- Covers the cable room on the side of a robot's elbow, over two plug pairs that lie 14 mm off the face.
- Datum: elbow axis; X forward, Z up, on the flat mounting face.
- Face outline: X 138 to 268, Z 68 to 250, its lower front corner cut from (200, 68) to (268, 128).
- M4 threads for this part: (144.5, 140), (261.5, 150), (255.5, 237.5), (150.5, 237.5).
- A harness in a 16 mm sleeve enters through (168, 100), 20 mm off the face. Outward it runs 5 back, 6 out and 1.5 down. The cover must hold it while the elbow swings.
- A separate cap closes the face below the sleeve. The joint runs through the sleeve's axis, square to the face.
- An 8 mm bundle leaves to the rear at Z 200, 10.5 mm off the face, in a split grommet for a 16 mm hole. Both harnesses have their plugs on already.
- Oil mist; 100 a year.

A slanting snout on a domed shell would need slides in a mould. At 100 a year it is printed from PA12 powder and painted.

The shell follows the face's outline and stands 32 mm high with 3 mm walls, so the plugs have 29 mm of room over the face. Its outer edge is rounded by 12 mm.

The snout is 25 mm outside, 15 mm in bore and 38 mm long, and lies along the sleeve. This piece has the upper half of it, so the finished harness is laid in before the cap closes the lower half. For the same reason an 8 mm slot runs from the rim to the grommet's hole.

A bore of the sleeve's own 16 mm wouldn't hold it, as the screws pull the cover and the cap onto the face, not towards each other. So the bore is 1 mm under the sleeve, and 4 mm from the snout's end a groove 5 mm wide and 1 mm deep takes a 4.8 mm cable tie, which draws both halves onto the sleeve. The cap's designer is asked for the same bore and groove in the lower half.

Each M4 screw stands in a 14 mm post and bears on 5 mm of plastic. Its 8.5 mm well opens outward through the rounded edge; otherwise the well would leave a thin, sharp wall there.

The part in CadQuery (millimetres):

```python
"""Cable cover, built lying on its mounting face at z = 0: X forward and Y up (the brief's Z), both from the elbow axis, and Z out of the face.

The places of threads, snout and exit are given in the elbow's own X, Y, Z, where the face is at Y = -80 and outward is -Y.
"""

import math
import cadquery as cq

Z = cq.Vector(0, 0, 1)

DRAFT = 1.5
SLEEVE_D = 16
COVER_Y = -80
SIDE_BOX = [(138, 68), (200, 68), (268, 128), (268, 250), (138, 250)]
DOME_TAPS = [(x, COVER_Y, z) for x, z in ((144.5, 140), (176, 74.5), (218, 92.5), (261.5, 150), (255.5, 237.5), (150.5, 237.5))]
DOME_OUTWARD = [180, 270, math.degrees(math.atan2(-68, 60)), 0, 45, 135]  # from each screw to the nearest edge
DOME_HIGH, DOME_WALL, DOME_RIM, DOME_ROUND, DOME_WELL = 32, 3, 5, 12, 8.5
SNOUT_AT, SNOUT_WAY, SNOUT_LONG = cq.Vector(168, -100, 100), cq.Vector(-5, -6, -1.5).normalized(), 38
SNOUT_BORE, GROOVE_WIDE, GROOVE_DEEP, GROOVE_END = 15, 5, 1, 4  # the bore squeezes the sleeve; the groove is for a cable tie, so far from the snout's end
DOME_EXIT = (138, -90.5, 200)
WRIST_BUNDLE_D = 8
GROMMET_HOLE = 16

plane = cq.Plane.named("XZ", (0, COVER_Y, 0))
snout = plane.toLocalCoords(SNOUT_AT)
way = cq.Plane.named("XZ").toLocalCoords(SNOUT_WAY)
leaving = plane.toLocalCoords(cq.Vector(*DOME_EXIT))
spots = [(x, z) for x, _, z in DOME_TAPS]


def rod(at, d, length):
    """A round bar along the snout."""
    return cq.Workplane(cq.Plane(at, Z.cross(way), way)).circle(d / 2).extrude(length)


rim = (
    cq.Sketch()
    .polygon(SIDE_BOX + SIDE_BOX[:1])
    .vertices("not (<X or >Y)").fillet(30).reset()
    .vertices(">Y").fillet(26).reset()
    .vertices("<X and <Y").fillet(18).reset()
    .wires().val()
)

room = (
    cq.Workplane("XY").add(rim).toPending()
    .offset2D(-DOME_WALL)
    .extrude(DOME_HIGH - DOME_WALL, taper=DRAFT)
    .faces(">Z").edges().fillet(DOME_ROUND - DOME_WALL)
    .cut(cq.Workplane("XY").pushPoints(spots).circle(14 / 2).extrude(DOME_HIGH))
)

cover = (
    cq.Workplane("XY").add(rim).toPending()
    .extrude(DOME_HIGH, taper=DRAFT)
    .faces(">Z").edges().fillet(DOME_ROUND)
    .cut(room)
    .union(rod(snout, SLEEVE_D + 9, SNOUT_LONG - GROOVE_END - GROOVE_WIDE))
    .union(rod(snout, SLEEVE_D + 9 - 2 * GROOVE_DEEP, SNOUT_LONG))  # the groove's floor
    .union(rod(snout + way * (SNOUT_LONG - GROOVE_END), SLEEVE_D + 9, GROOVE_END))  # the collar that keeps the tie on
    .cut(rod(snout - way * 8, SNOUT_BORE, SNOUT_LONG + 8))
    .cut(cq.Workplane("YZ", origin=leaving.toTuple()).circle(GROMMET_HOLE / 2).extrude(10))
    .cut(cq.Workplane("XY", origin=(leaving.x, leaving.y, 0)).rect(12, WRIST_BUNDLE_D).extrude(10))
    .cut(cq.Workplane("XY").pushPoints(spots).circle(4.5 / 2).extrude(10))
    .cut(cq.Workplane("XY").workplane(offset=DOME_RIM).pushPoints(spots).circle(DOME_WELL / 2).extrude(DOME_HIGH))
)

for (x, y), outward in zip(spots, DOME_OUTWARD):  # each screw's well opens outward through the rounded edge, so that its wall ends blunt
    cover = cover.cut(
        cq.Workplane("XY")
        .box(DOME_WELL, DOME_WELL, DOME_ROUND, centered=(False, True, False))
        .rotate((0, 0, 0), (0, 0, 1), outward)
        .translate((x, y, DOME_HIGH - DOME_ROUND))
    )

# the half above the snout's axis
half = cq.Workplane(cq.Plane(snout, way, way.cross(Z))).rect(400, 400).extrude(200)

result = cover.intersect(half)
```
